A robot's upper arm is a tube between two joints, and this part joins one tube end to one joint. Take the rim of the joint's port as z = 0. The port has a recess of 111 mm, 5 mm deep. In its floor are M4 threads, 7.3 mm deep, on a 100 mm circle from 15° in 30° steps. A radial M3 screw enters at 0°, 3.4 mm below the rim. The tube's end stands at z = 0. It is 83.9 mm outside over its last 29.1 mm and 86 mm beyond, 76.2 mm inside, and has a notch 3.04 mm wide and 7 mm deep at 180° that must fix its angle. Wires pass through the middle. The joint can bend the connection with 207 N·m. A technician must be able to release it with hand tools. The yearly need is 4,000.

The collar is a socket for the tube on a flange for the joint, turned from thick 6061 tube whose 69.85 mm bore stays as bought.

The tube is bonded into an 84 mm seat, 29 mm deep. At 207 N·m the adhesive sees about 207,000 / (π × 42² × 29) = 1.3 MPa. A 3 mm dowel hole, reamed 40 mm from the axis, clocks the tube by its notch.

Eight M4 screws in four pairs use eight of the port's threads. The most loaded takes 4 × 207 / (8 × 0.1) = 1,035 N. Their counterbores are 20 mm deep, so M4x20 screws reach 6 mm into the threads. Between counterbore and tube seat 4.2 mm of metal remains.

Outside, the skirt matches the 116 mm port and curves in to a 92 mm neck. There the counterbores open sideways, and a long key reaches the screws beside the tube. A slot in the spigot takes the M3 screw.

The part in CadQuery (millimetres):

```python
"""Collar."""

from math import cos, radians, sin
import cadquery as cq

EDGE = 0.4  # lead-in chamfer on turned edges
PORT_PLAY = 0.1  # of a flange in its port
DOWEL = 3  # clocks each bonded tube end
CLEAR = {2: 2.4, 2.5: 2.9, 3: 3.4, 4: 4.5, 6: 6.6, 8: 9}
RECESS = 5  # depth of a port's centring recess, and thickness of the collar's floor in it
PORT_RIM = 2.5
LOCATOR = 3.4  # from a port's rim to its radial M3 locating screw


def polar(radius, angle):
    return (radius * cos(radians(angle)), radius * sin(radians(angle)))


def evenly(count, first=0):
    return [first + 360 * k / count for k in range(count)]


def pairs(count, apart):
    return [angle + side * apart / 2 for angle in evenly(count) for side in (-1, 1)]


def circle(diameter, angles):
    return [polar(diameter / 2, angle) for angle in angles]


port_d = 116
spigot_d = port_d - 2 * PORT_RIM
coupling_circle = 100
COLLAR_HEIGHT = 29
COLLAR_NECK = 92
COLLAR_SKIRT = 7
COLLAR_ANGLES = pairs(4, 30)
UPPER_TUBE_SEAT = 84
COLLAR_BORE = 69.85
COLLAR_DOWEL_AT = (-40, 0)

# z = 0 is the port's rim.
skirt, neck = port_d / 2, COLLAR_NECK / 2
spigot = (spigot_d - PORT_PLAY) / 2
bore, seat = COLLAR_BORE / 2, UPPER_TUBE_SEAT / 2

collar = (
    cq.Workplane("XZ")
    .moveTo(bore + EDGE, -RECESS)
    .lineTo(spigot - EDGE, -RECESS)
    .lineTo(spigot, -RECESS + EDGE)
    .lineTo(spigot, 0.1)
    .lineTo(skirt - EDGE, 0.1)
    .lineTo(skirt, 0.1 + EDGE)
    .lineTo(skirt, COLLAR_SKIRT)
    .radiusArc((skirt - 8, 21), -20)
    .radiusArc((neck, COLLAR_HEIGHT), 12)
    .lineTo(seat + EDGE, COLLAR_HEIGHT)
    .lineTo(seat, COLLAR_HEIGHT - EDGE)
    .lineTo(seat, 0)
    .lineTo(bore + EDGE, 0)
    .lineTo(bore, -EDGE)
    .lineTo(bore, -RECESS + EDGE)
    .close()
    .revolve(360, (0, 0, 0), (0, 1, 0))
)

# screw holes
collar = (
    collar.copyWorkplane(cq.Workplane("XY", origin=(0, 0, COLLAR_HEIGHT)))
    .pushPoints(circle(coupling_circle, COLLAR_ANGLES))
    .cboreHole(CLEAR[4], 7.6, 20)
)

# locating slot
slot_from, slot_to = port_d / 2 - 6, spigot_d / 2 + 0.5
collar = (
    collar.copyWorkplane(cq.Workplane("XY", origin=(0, 0, -RECESS)))
    .pushPoints([((slot_from + slot_to) / 2, 0)])
    .slot2D(slot_to - slot_from + 3.1, 3.1)
    .cutBlind(RECESS - LOCATOR + 1.7)
)

# dowel hole
collar = (
    collar.copyWorkplane(cq.Workplane("XY", origin=(0, 0, -RECESS)))
    .pushPoints([COLLAR_DOWEL_AT])
    .circle((DOWEL - 0.02) / 2)
    .cutBlind(RECESS)
)

result = collar
```
